The middle of a transformer's output winding leaves through three leads of 2 mm diameter, 4 mm apart in a row, and this part must gather their 66 A and hand them to a flat copper land on the underside of the circuit board. With the first lead as origin and the row along x, another conductor's edge runs at x = -5.1 up to y = 2.7 and then slants away to (-10.9, 8); solder must not bridge to it, so leave 1 mm or more. The leads end 2.5 mm below the board, and 200,000 sets are built a year.

Here the hard part is the hand-over: the board's copper is thin, so the current should enter it over a wide area. I make the bar a broad plate, 16.4 x 9.6, of tinned 2 mm copper, and solder it flat to the land. About 150 mm² of contact remains around the holes, or 0.44 A/mm² through the solder.

The three holes are 2.3, for 2 mm leads, and sit 3 mm from the front edge. Most of the plate lies behind them, where its full width gives 32.8 mm² of section, 2 A/mm² for the whole 66 A.

The rear left corner, once rounded, runs out 1.9 mm further, along the neighbour's slant, and uses room that would otherwise stay empty. The gap there is about 1.5 mm all along. A progressive die stamps the outline, with corners rounded by 1.

The model, in OpenSCAD:

```openscad
// Centre-tap busbar. The first lead is at (1.3, 153), and the board lies on the face at z = 2.

$fn = 96;

T1 = [3.3, 139.5];
T1_LEAD_D = 2;
T1_LEADS = [for (x = [-2, 2, 6]) [x, 13.5]];
BAR_T = 2;
RAW = [[-2.4, 150], [14, 150], [14, 159.6], [-5.9, 159.6], [-2.4, 156.4]];
FILLET_R = 1;
LEAD_PLAY = 0.3;
eps = 0.01;

// Rounds the outer and inner corners of a profile.
module fillet(r) {
    offset(r = r) offset(delta = -r)
        offset(r = -r) offset(delta = r)
            children();
}

// Holes for the power part's leads, cut through the body.
module board_holes() {
    for (lead = T1_LEADS)
        translate([T1.x + lead.x, T1.y + lead.y, -eps])
            cylinder(d = T1_LEAD_D + LEAD_PLAY, h = BAR_T + 2 * eps);
}

module bar() {
    linear_extrude(height = BAR_T)
        fillet(FILLET_R)
            polygon(RAW);
}

difference() {
    bar();
    board_holes();
}
```
